Two of these plates, joined by welded cross tubes, form the rear arm of a 450 kg motorcycle lift. From the lower pivot, with u along the arm and v across it, the deck's pivot is at u = 750 mm. The bushes measure 24.6 mm across below and 21.7 mm above. The ram turns a 22 mm spindle at (77, 66) and loads each plate with 24.5 kN. The tubes meet the plate at (49, 8), 42 mm across, and at (695, 0), 27 mm across. At the top each plate carries about 2.7 kN across the arm and 10 kN along it. With the deck down, a fixed round seat of 36 mm diameter lies at (507, -32) in the plate's plane, the floor is 42 mm below the lower pivot, and the deck's sheet is 115 mm above it. The yearly need is 3,000.

The bending moment grows from the deck's pivot down to the spindle, so the plate tapers the same way. It is 48 mm deep round the upper pivot and rises to a heel at (47, 91), which leaves 11 mm of steel above the spindle's hole.

The fixed seat would cut into the lower edge. A notch of 30 mm radius clears it by about 2 mm and leaves the plate 59 mm deep there. That is the weakest section between the spindle and the upper pivot: 2.7 kN × 243 mm on 59 × 7.94 mm gives about 140 MPa. The pull along the arm runs below the section's middle and does not raise this. S355 has ample reserve for overload.

Laser cutting makes the outline, notch and holes in one pass. The pivot holes are 25.1 and 22.1 mm and the spindle's is 22.3 mm, so all three turn freely. The bores are masked when the welded arm is powder coated.

CAD program (FreeCAD, mm):

```python
"""Rear arm plate. The notch clears the pump's seat when the deck is down."""

from math import asin, atan2, cos, degrees, dist, radians, sin
import FreeCAD as App
import Part
from FreeCAD import Vector

HEAVY = 7.94


def polar(centre, length, angle):
    return (centre[0] + length * cos(radians(angle)), centre[1] + length * sin(radians(angle)))


def bearing(start, end):
    return degrees(atan2(end[1] - start[1], end[0] - start[0]))


ARM_LENGTH = 750
ARM_FOOT_R = 27
ARM_TIP_R = 24
ARM_HEEL, ARM_SPINDLE, ARM_NOTCH, ARM_NOTCH_R = (47, 91), (77, 66), (507, -42), 30
LOWER_BORE = 25
UPPER_BORE = 22
SPINDLE = dict(type="round", d=22)


def tangent(point, centre, r, turn):
    """Where a line from a point touches a circle."""
    return polar(centre, r, bearing(centre, point) + turn * (90 - degrees(asin(r / dist(point, centre)))))


ARM_SHOULDER = tangent(ARM_HEEL, (ARM_LENGTH, 0), ARM_TIP_R, -1)
holes = [(*ARM_SPINDLE, SPINDLE["d"] + 0.3), (*ARM_NOTCH, 2 * ARM_NOTCH_R)]

chin = -90 + degrees(asin((ARM_FOOT_R - ARM_TIP_R) / ARM_LENGTH))
pivots = [(0, 0, LOWER_BORE + 0.1), (ARM_LENGTH, 0, UPPER_BORE + 0.1)]

foot_chin = Vector(*polar((0, 0), ARM_FOOT_R, chin), 0)
tip_chin = Vector(*polar((ARM_LENGTH, 0), ARM_TIP_R, chin), 0)
shoulder = Vector(*ARM_SHOULDER, 0)
heel = Vector(*ARM_HEEL, 0)
foot_back = Vector(*tangent(ARM_HEEL, (0, 0), ARM_FOOT_R, 1), 0)

outline = Part.Wire([
    Part.LineSegment(foot_chin, tip_chin).toShape(),
    Part.Arc(tip_chin, Vector(ARM_LENGTH + ARM_TIP_R, 0, 0), shoulder).toShape(),
    Part.LineSegment(shoulder, heel).toShape(),
    Part.LineSegment(heel, foot_back).toShape(),
    Part.Arc(foot_back, Vector(-ARM_FOOT_R, 0, 0), foot_chin).toShape(),
])
result = Part.Face(outline).extrude(Vector(0, 0, HEAVY))
result.translate(Vector(0, 0, -HEAVY / 2))

for x, y, d in pivots + holes:
    result = result.cut(Part.makeCylinder(d / 2, 2 * HEAVY, Vector(x, y, -HEAVY)))

Part.show(result)
```
